An outdoor robot backs onto a charging dock, and this part is the pole that the dock touches. The dock presses a sprung copper bar, 20 wide and 10 high, against it at 48 V and 10 A; measured from the part's centre, the bar may land 12 mm to either side and 5 mm up or down. Two such poles sit 84 mm apart on the face of an insulating block 144 × 36, in recesses 2 mm deep that are cut to their outline. Behind each centre the block holds a 10 mm brass post with an M5 thread 13 deep, which leads the current inward. Rain, road salt and daily wiping are normal. The yearly need is 240.

The bar can reach 10 + 12 = 22 mm sideways and 5 + 5 = 10 mm in height from the centre. A face of 50 × 24 leaves 3 and 2 mm beyond that, and still 34 mm of insulation between the two poles.

Copper carries the 10 A with hardly any warming, and 10 µm of nickel keeps salt and wiping from spoiling the surface. The plate is laser-cut, tumbled and plated.

It is 5 mm thick: 2 mm lie in the recess, which stops it turning, and 3 mm stand proud for the bar to meet. One countersunk M5 screw in the middle pulls it straight onto the brass post, so no plastic lies in the joint. Its head is sunk and ends flush, and the bar is wider than the head, so it always bears on copper beside it. The corners are rounded to 4 mm, which a cutter can follow in the recess.

The part in CadQuery (millimetres):

```python
"""Charge contact."""

import cadquery as cq

CLEAR = {3: 3.4, 4: 4.5, 5: 5.5, 6: 6.6, 8: 9.0}
CONTACT = (50, 24, 5)


def countersunk(body, d):
    """For ISO 10642 heads."""
    return body.faces(">Z").workplane(origin=(0, 0, 0)).cskHole(CLEAR[d], 2 * 1.12 * d, 90)


def make_charge_contact():
    contact = (
        cq.Workplane("XY")
        .box(*CONTACT, centered=(True, True, False))
        .edges("|Z")
        .fillet(4)
    )
    return countersunk(contact, 5)


result = make_charge_contact()
```
